An idler wheel needs something to keep it on its axle. Zero is the outer face of the wheel's outer bearing, positive toward the axle's free end.

The stainless axle is 3.99 mm in diameter and ends at 7.2 mm. A flat, 1.5 mm from its axis, runs from 1.2 mm to the end. The bearing's inner ring stands still and is 5.2 mm across; its outer ring turns with the wheel, has a 9.2 mm flange and lies flush with the inner one. Only the inner ring may be touched.

When the rover turns on the spot, the wheel pushes sideways with up to 8 N. The part comes off with a hex key whenever a track is changed, and dry sand surrounds it. Do not project past the axle's end. Quantity: 20 a year.

The part has to stop the inner ring without rubbing on the outer one beside it. A boss 5.1 mm across and 0.6 mm high does that: it stays within the 5.2 mm ring and holds the 11 mm body clear of the turning flange.

It is turned from stainless 303, the same kind of metal as the axle. The bore is reamed to 4 mm, which leaves 0.01 mm on the journal, so the collar slides on by hand and sits square.

The body is 6 mm long, so the collar ends at 6.6 mm, inside the axle's end. One M3 set screw goes in at its middle, 3.6 mm from the bearing, and lands well within the flat. The 11 mm diameter gives that screw 3.5 mm of thread, and a screw 4 mm long finishes flush.

CAD program (CadQuery, mm):

```python
"""Collar. The low boss at z = 0 touches the bearing's inner ring only."""

import cadquery as cq

M3 = 3
EDGE_BREAK = 0.3
SHAFT_D = 4
ABUT_D = 5.1
ABUT_L = 0.6
COLLAR_D, COLLAR_W = 11, 6

c, end = EDGE_BREAK, ABUT_L + COLLAR_W
body = (
    cq.Workplane("XZ")
    .polyline([
        (SHAFT_D / 2, 0),
        (ABUT_D / 2, 0),
        (ABUT_D / 2, ABUT_L),
        (COLLAR_D / 2 - c, ABUT_L),
        (COLLAR_D / 2, ABUT_L + c),
        (COLLAR_D / 2, end - c),
        (COLLAR_D / 2 - c, end),
        (SHAFT_D / 2, end),
    ])
    .close()
    .revolve(360, (0, 0), (0, 1))
)
screw_hole = (
    cq.Workplane("YZ", origin=(0, 0, ABUT_L + COLLAR_W / 2))
    .circle(M3 / 2)
    .extrude(COLLAR_D)
)

result = body.cut(screw_hole)
```
